Three parallel bars, one for each phase, share out 361 A at 400 V from a kiosk's incoming switch to two outgoing switches. Measured along a bar from the incomer's M12 bolt, the two outgoing M12 bolts are at 432 and 746 mm, insulators with M8 threads stand behind it at 105 and 595 mm, and a fuse holder 18 mm wide is clamped round it at 791 mm; each joint laps a connecting bar 40 mm wide. The bars lie one above another at 80 mm pitch, and bolts, insulators and fuse holders shift sideways by the same 80 mm from phase to phase; a short circuit of 10 kA, 17 kA at its peak, must not bend them. They are enclosed but unheated, and 600 are needed a year.

Since every connection shifts by 80 mm with the phase, one hole pattern fits all three bars, and the shop makes a single part.

It is a flat bar of aluminium 1350, laser-cut, 40 × 6.35 mm and 826 mm long. It carries 361 A / 254 mm² = 1.4 A/mm². Copper would weigh 3.3 times as much for the same section.

The bar stands with its 40 mm side upright. In a short circuit the phases push each other up and down, so it bends the stiff way: 0.626 N/mm × 490² / 8 / 1693 mm³ = 11 MPa between insulators, little even for soft aluminium.

There are three 13.5 mm holes for M12 and two of 9 mm for the insulators. At the fuse holder the bar is left whole: the holder is clamped round it and no screw passes through, so a 6.6 mm hole for an M6 would only take 34 mm² of metal from under the clamp. At the incomer the bar runs 20 mm past the hole, which gives a full 40 × 40 mm lap. At the other end it runs 15 mm past the middle of the fuse holder, which needs 9 mm.

The model, in OpenSCAD:

```openscad
// Bus bar, along y, with its back on z = 0. The incomer's bolt is at y = -435, and the outgoing switches follow toward +y.

$fn = 96;

eps = 0.01;
BOTH = [-1, 1];
THICK = 6.35;
HOLE_M8 = 9;
HOLE_M12 = 13.5;
WIDTH = 2100;
POST = 85;
FRONT_OPENING = WIDTH - 2 * POST;
LEVER_POST = 112;
FEEDER_OPENING = 522;
PANEL_W = FEEDER_OPENING + 2 * LEVER_POST;
FEEDER_X = [for (k = [0:1]) -FRONT_OPENING / 2 + (k + 0.5) * PANEL_W];
POST_X = [for (x = FEEDER_X) for (s = BOTH) x + s * (FEEDER_OPENING + LEVER_POST) / 2];
BAR_W = 40;
BAR_T = THICK;
SWITCH_REACH = 160;
SWITCHES = [[POST_X[1], 1], [POST_X[2], -1], [POST_X[3], 1]];  // each lever's x, and the side of its switch on which it stands
SWITCH_X = [for (s = SWITCHES) s[0] - s[1] * SWITCH_REACH];
BUS_POSTS = [-330, 160];
VOLTAGE_TAP = SWITCH_X[2] + 45;  // the middle of the fuse holder, which is clamped round the bar and needs no hole

wide = BAR_W;
t = BAR_T;
y0 = SWITCH_X[0] - 20;
y1 = VOLTAGE_TAP + 15;
drilled = [
    for (y = SWITCH_X) [y, HOLE_M12],
    for (y = BUS_POSTS) [y, HOLE_M8]
];

module rectangle(u0, u1, v0, v1, r) {
    offset(r = r)
        offset(delta = -r)
            translate([u0, v0])
                square([u1 - u0, v1 - v0]);
}

difference() {
    linear_extrude(height = t)
        rectangle(-wide / 2, wide / 2, y0, y1, 3);
    for (hole = drilled)
        translate([0, hole[0], -eps])
            cylinder(d = hole[1], h = t + 2 * eps);
}
```
